- Sets the distance between two tapered roller bearings on the input shaft of an auger's gearbox, and with it their preload.
- Bearings: 30206, back to back. Overall width 17.25 mm, cone alone 16 mm, bore 30 mm.
- Their cups rest on shoulders 30 mm apart, in a cartridge bored to 54 mm between them.
- Shaft: 30 mm. A nut, M30 × 1.5, clamps cone, spacer and cone with up to 20 kN.
- Oil must pass round it to both bearings.
- Tolerances of shoulders and bearings add up, so each gearbox will need its own final length.
- 60 a year.

Length is what matters. Each cone's inner face stands 17.25 − 16 = 1.25 mm outside its cup's shoulder, so the bearings run without play or preload at 30 + 2 × 1.25 = 32.5 mm. That is the nominal length, but a 30206 may be up to 0.2 mm wider overall and its cone up to 0.12 mm narrower, so a gearbox can need 32.5 + 2 × 0.32 = 33.14 mm, and a spacer 0.64 mm too short would let the nut crush the bearings together. So the part is a blank 33.5 mm long, which leaves 0.36 mm more for the tolerance of the shoulders. Each piece is then faced to what its own gearbox measures, and the edges are chamfered again after facing.

A ring turned from C45 bar is the plain answer, since a lathe gives square ends and can take off the spare length later. The bore is 30.1, so it slides over the shaft without tilting. The outside is 38, which leaves 8 mm all round for oil inside the 54 mm cartridge.

Its section is 422 mm², and 20 kN presses it with 47 MPa, so it hardly shortens under the nut. All four edges have a 0.5 mm chamfer, so no burr can hold a bearing off the end faces.

CAD program (OpenSCAD, mm):

```openscad
// Pinion spacer, as a blank. Faced to the length that gives the bearings their preload.

$fn = 96;

RUN = 0.1;
LEAD_IN = 0.5;
B30206_BORE = 30;
PINION_SPACER_D = 38;
PINION_SPACER_L = 32.5;
BLANK_L = PINION_SPACER_L + 1;  // stock to face off; chamfer the edges again afterwards

// A ring about z, with chamfers on its four round edges.
module ring(outside, bore, length, size = LEAD_IN) {
    ri = bore / 2;
    ro = outside / 2;
    rotate_extrude()
        polygon([
            [ri + size, 0],
            [ro - size, 0],
            [ro, size],
            [ro, length - size],
            [ro - size, length],
            [ri + size, length],
            [ri, length - size],
            [ri, size]
        ]);
}

ring(PINION_SPACER_D, B30206_BORE + RUN, BLANK_L);
```
